Design the magnetic body of a small radio-frequency transformer that also serves as a cable choke; 500,000 are needed a year. Wire or cable up to 3.4 mm across is threaded by hand through two parallel holes, 3.4 to 4.0 mm in diameter and 5.6 to 6.1 mm between centres, placed evenly about the body's middle, and its enamel must not be scraped. One turn, down one hole and back through the other, must give at least 180 nH on every piece, allowing for 30% scatter, and the body must work from 30 to 200 MHz. It rests on a circuit board with both hole axes parallel to the board and at equal height, held only by its winding or by glue, within 16 x 16 mm and a height of 10 mm, and may weigh up to 7 g. Signals stay under 50 mW in still indoor air, and the wire brings its own insulation.

To keep 180 nH after 30% scatter, the nominal value must reach 257 nH. Nickel-zinc ferrite of permeability 80 suits the band, and a solid body 14 mm long gives an estimated 320 nH, to be measured.

The holes are 3.7 mm across at 5.85 mm, mid-limits, which leaves 2.15 mm between them. An oval 14 mm wide and 8.25 mm thick keeps the other walls at 2.2 to 2.3 mm, so the powder shrinks evenly. Its flats, 5.75 mm wide, rest on the board. Mass is 5.3 g.

At this volume the body is dry pressed along the holes, fired and tumbled. The section is therefore constant, without draft, and nothing needs grinding. The outer end edges have a radius of 0.8 mm against chipping. This radius and the rounding of the holes' mouths run out flush with the die wall and the core rods, where punches of the finished shape would have feather edges. The punches therefore end there in a flat rim, 0.15 mm wide at fired size, and tumbling takes off its mark. The program draws the finished body, without these lands.

Each of the four mouths has a bevel at 30° to the end face, 0.3 mm wide together with its blend, opening to 4.3 mm. It guides in a 3.4 mm cable up to 0.45 mm off centre, and a 0.3 mm radius into the hole spares the enamel.

CAD program (CadQuery, mm):

```python
"""Core. Finished ferrite body, centred on the origin, with its bores along Y."""

from math import radians, tan
import cadquery as cq

WIDTH = 14.0  # 13.5 to 14.5
THICKNESS = 8.25  # 8.0 to 8.5; the sides are half-round
LENGTH = 14.0  # 13.5 to 14.5
EDGE_R = 0.8  # outer edge of both ends
BORE_D = 3.7  # 3.4 to 4.0
BORE_PITCH = 5.85  # 5.6 to 6.1
BORES = [(-BORE_PITCH / 2, 0), (BORE_PITCH / 2, 0)]
MOUTH_WIDTH = 0.3  # bevel, across the end face
MOUTH_ANGLE = 30  # to the end face
MOUTH_R = 0.3  # where the bevel runs into the bore
MOUTH_SLOPE = tan(radians(MOUTH_ANGLE))

mouth_depth = MOUTH_WIDTH * MOUTH_SLOPE

# Oval body with rounded ends
core = (
    cq.Workplane("XZ")
    .slot2D(WIDTH, THICKNESS)
    .extrude(LENGTH / 2, both=True)
    .faces("|Y")
    .edges()
    .fillet(EDGE_R)
)

# Two through bores; the web between them carries the winding
bores = (
    cq.Workplane("XZ")
    .pushPoints(BORES)
    .circle(BORE_D / 2)
    .extrude(LENGTH / 2, both=True)
)
core = core.cut(bores)

# Front mouths
mouths = (
    cq.Workplane("XZ")
    .workplane(offset=LENGTH / 2 - mouth_depth)
    .pushPoints(BORES)
    .circle(BORE_D / 2)
    .extrude(mouth_depth, taper=MOUTH_ANGLE - 90)
)
core = core.cut(mouths)

# Rear mouths like the front ones
core = core.cut(mouths.mirror("XZ"))

# Each bevel is rounded into its bore
core = (
    core.edges("%CIRCLE")
    .filter(lambda e: abs(e.radius() - BORE_D / 2) < 1e-4)
    .fillet(MOUTH_R)
)

result = core
```
